Two soft water tubes, 3.4 mm in diameter, run along the forearm of a toy robot arm. Near the elbow they need a holder that a child can fit by hand and press the tubes into.

Measure from the elbow axis along the forearm, up from that axis, and left or right from the forearm's joint line. The tubes' centres lie 15.7 up, at 5.5 and 10.0 to the left. The forearm offers a stud on the right: 2.5 to 6.5 along, from the joint line to 12.6 right, standing on a face at 12.6 with its top at 15.5. It is 4.0 mm wide at the joint line and 3.7 at its far end.

On the left, under the tubes, the round head of the upper arm turns about the elbow axis with 12.4 mm radius. Nothing may touch it. The only loads are tugs on the tubes. Quantity: 100,000 a year.

The stud is on one side and the tubes are on the other, so the holder is a small bridge: a block 28.4 mm long and 8.8 mm wide that grips the stud and reaches out over the turning head. Its underside lies at 12.6, which clears the head by 0.2 mm.

Moulded ABS is springy enough for the tube slots. Each slot is 3.4 mm wide at the tube and closes to 3.0 mm between two lips above it. The soft tube squeezes past, and the lips then hold it. Below the tubes 1.4 mm of floor remains.

A pocket from below fits the stud with 0.05 mm to spare each side and follows its taper. Two pairs of small ribs in it stand 0.125 mm over the stud's flanks and crush when the clip is pushed on, so it needs no screw. The pocket draws downward without a slide. The slots can't leave the mould upward: their steel is 3.4 mm wide below the 3.0 mm throat, so each lip would catch it by 0.2 mm, and with steel on both sides the lips would have no room to spring. So the slots are the same from end to end, and are formed by a slide that draws out along the tubes by more than the block's 8.8 mm.

The model, in FreeCAD:

```python
"""Forearm clip."""

import FreeCAD as App
import Part
from FreeCAD import Vector
from math import acos, atan2, cos, hypot, radians, sin, tan

DRAFT, FINE = tan(radians(1)), tan(radians(0.6))  # walls; ribs, bosses and deep cores
CRUSH = 0.25  # a pair of ribs stands so much over the stud's width, half on each flank, and crushes
TUBE_D = 3.4
TUBE_PITCH = 4.5
CLIP_STUD = (2.5, 6.5, 12.6)  # from, to along the forearm; length
CLIP_SLOTS = (5.5, 5.5 + TUBE_PITCH)
TUBE_THROAT = 3


def both(nodes):
    """Half an outline, and its image about the x axis."""
    return nodes + [(x, -y) for x, y in reversed(nodes)]


def prism(points, way):
    """The closed polygon through the points, pushed along way."""
    return Part.Face(Part.makePolygon(points + points[:1])).extrude(way)


def drafted(x0, y0, x1, y1, r, z0, z1, edge):
    """The rounded rectangle at z0, narrowing toward z1, where its edge is chamfered."""
    far = DRAFT * (z1 - z0 - edge)
    rim = [(r, z0), (r - far, z1 - edge), (r - far - edge, z1)]  # out from the corners' centres
    x0, y0, x1, y1 = x0 + r, y0 + r, x1 - r, y1 - r

    lengthwise = prism(
        [Vector(x0 - d, y0, z) for d, z in rim] + [Vector(x1 + d, y0, z) for d, z in reversed(rim)],
        Vector(0, y1 - y0, 0),
    )
    crosswise = prism(
        [Vector(x0, y1 + d, z) for d, z in rim] + [Vector(x0, y0 - d, z) for d, z in reversed(rim)],
        Vector(x1 - x0, 0, 0),
    )

    profile = [Vector(0, 0, z0), Vector(0, 0, z1)] + [Vector(d, 0, z) for d, z in reversed(rim)]
    quarter = Part.Face(Part.makePolygon(profile + profile[:1])).revolve(Vector(0, 0, 0), Vector(0, 0, 1), 90)
    corners = [
        quarter.rotated(Vector(0, 0, 0), Vector(0, 0, 1), turn).translated(Vector(x, y, 0))
        for x, y, turn in ((x1, y1, 0), (x0, y1, 90), (x0, y0, 180), (x1, y0, 270))
    ]
    return lengthwise.multiFuse([crosswise] + corners).removeSplitter()


def tube_slots(row, y0, y1, z_top):
    """Slots along y, open toward +z, in which the tubes lie behind two lips with their centres at z = 0."""
    r = TUBE_D / 2
    lip = [(TUBE_THROAT / 2, 1), (r + 0.05, z_top)]
    # the lip's lower flank leaves the tube's circle at a tangent
    angle = atan2(lip[0][1], lip[0][0]) - acos(r / hypot(*lip[0]))
    side = [(r * cos(angle), r * sin(angle))] + lip
    slots = []
    for x in row:
        points = [Vector(x + u, y0, z) for u, z in side] + [Vector(x - u, y0, z) for u, z in reversed(side)]
        arc = Part.Arc(points[-1], Vector(x, y0, -r), points[0]).toShape()
        wire = Part.Wire([arc] + Part.makePolygon(points).Edges)
        slots.append(Part.Face(wire).extrude(Vector(0, y1 - y0, 0)))  # a slide along the tubes: the lips would catch steel drawn upward
    return slots


def make_forearm_clip():
    """x to the left of the joint line; y back toward the elbow from the stud's middle, 4.5 from the elbow axis; z up from the tubes' centres, 15.7 above that axis."""
    width = CLIP_STUD[1] - CLIP_STUD[0]
    clip = drafted(-CLIP_STUD[2] - 2.4, -4.4, CLIP_SLOTS[1] + 3.4, 4.4, 1, -3.1, 2.2, 0.8)
    for slot in tube_slots(CLIP_SLOTS, -5, 5, 3):
        clip = clip.cut(slot)
    flank = lambda x, proud=-0.05: (x, width / 2 + x * FINE - proud)  # of the stud; two pairs of ribs crush on it
    crush_ribs = [node for x in (2.5 - CLIP_STUD[2], -2.5) for node in (flank(x - 0.4), flank(x, CRUSH / 2), flank(x + 0.4))]
    nodes = both([flank(-CLIP_STUD[2] - 0.05), *crush_ribs, flank(0.1)])
    pocket = prism([Vector(x, y, -3.1) for x, y in nodes], Vector(0, 0, 3))
    return clip.cut(pocket).removeSplitter()


result = make_forearm_clip()
Part.show(result)
```
